Two pads at the rear of a 380 kg tracked crawler meet overhanging ledges and pipes before the hull does, in and out of water; 120 are needed a year. Each hangs under a 4 mm steel bracket 72 mm wide, on one M10 screw whose axis lies 18 mm from the bracket's end, and whose 16 mm head and 20 mm washer sit on the pad's side, where nothing may strike them. The crawler can push it sideways with 3,000 N.

A pad that knocks against concrete and steel should be tough, take up little water and not rust, which suits acetal. At 120 a year it is turned from rod; a mould would not pay.

It is 62 mm across, so it stands 13 mm proud of the bracket's end and touches first. It is 46 mm high. The screw passes through 20 mm of solid material, and a 22 mm recess takes washer and head, whose top then lies 14 mm below the pad's face.

At the worst, 3,000 N acts just above the lower chamfer, 36 mm from the bracket. The pad tips about the rim of its top face, which a 2 mm chamfer leaves 29 mm from the axis. The screw then holds 3,000 × 36 / 29 = 3.7 kN, and the washer presses on the acetal with 17 MPa. The 10 mm chamfer on the free end lets the pad ride over an edge instead of catching on it.

The model, in build123d:

```python
"""Bumper, drawn upside down: the face against the bracket is z = 0, and z points to the free end."""

from build123d import *

BUMPER_D = 62
BUMPER_H = 46
BUMPER_SEAT = 20


def section(points):
    """Half section (r, z) of a turned piece; a third number is that corner's chamfer."""
    corners, spots = [], [Vector(p[0], 0, p[1]) for p in points]
    for point, before, here, after in zip(points, spots[-1:] + spots, spots, spots[1:] + spots[:1]):
        corners += [here + (other - here).normalized() * point[2] for other in (before, after)] if len(point) > 2 else [here]
    return Face(Wire.make_polygon(corners))


with BuildPart() as bumper:
    revolve(section([(5.5, 0), (BUMPER_D / 2, 0, 2), (BUMPER_D / 2, BUMPER_H, 10), (11, BUMPER_H, 0.5), (11, BUMPER_SEAT), (5.5, BUMPER_SEAT)]), Axis.Z)

result = bumper.part
```
